The pull lip of a battery cartridge needs a marking that reads both from the front and from above. There is one lip per cartridge, so 50,000 labels a year.

The lip is smooth galvanised steel, 137.5 mm wide. Its top runs out level from the cartridge's front plate and turns down over an outer radius of 2.77 mm; its front face stands 10 mm out and ends 9.4 mm below the top. The lower corners are rounded by 1 mm. The label goes on after the front plate is fitted, and the plate's opening clears the lip's top by only 0.6 mm.

Fingers rub the lip at each swap. Otherwise it sits indoors at 0 to 40 °C for up to five years.

One piece wrapped over the bend gives both readings and leaves no edge on the corner where fingers rub. Silver self-adhesive PET film, 0.1 mm thick, follows the 2.77 mm radius easily: the outer fibre stretches by about 0.05 / 2.8, or 1.8 %.

The label is 121 mm wide, which leaves 8 mm of bare steel at each end, clear of the rounded corners. On top it stops at the front plate's face, so it need not be pushed into the 0.6 mm gap. In front it ends 1 mm above the lip's lower edge. Run right down to that edge, it would have nothing to spare: film that is cut or set 0.5 mm too long would stand past the edge that fingers hook behind, and they would peel it. Flat, that makes a strip about 17 mm deep, cut on a steel-rule die.

CAD program (CadQuery, mm):

```python
"""Handle label, as it lies on the lip: x from the lip's middle, y to the rear from the front plate's face, z up, with the lip's top at 51.1."""

import cadquery as cq

T = 1.52
R = 1.25  # inside the lip's bend
BEND = R + T  # outer radius of the lip's bend
HANDLE_TOP = 51.1
HANDLE_OUT = 10
LIP_H = 9.4
EDGE_GAP = 1  # bare steel between the film and the lip's lower edge, which fingers hook behind
FILM = 0.1
HANDLE_LABEL_W = 121

top, front = HANDLE_TOP + FILM, -HANDLE_OUT - FILM
label = (
    cq.Workplane("YZ")
    .moveTo(0, HANDLE_TOP)
    .lineTo(-HANDLE_OUT + BEND, HANDLE_TOP)
    .tangentArcPoint((-HANDLE_OUT, HANDLE_TOP - BEND), relative=False)
    .lineTo(-HANDLE_OUT, HANDLE_TOP - LIP_H + EDGE_GAP)
    .lineTo(front, HANDLE_TOP - LIP_H + EDGE_GAP)
    .lineTo(front, HANDLE_TOP - BEND)
    .tangentArcPoint((-HANDLE_OUT + BEND, top), relative=False)
    .lineTo(0, top)
    .close()
    .extrude(HANDLE_LABEL_W / 2, both=True)
)

result = label
```
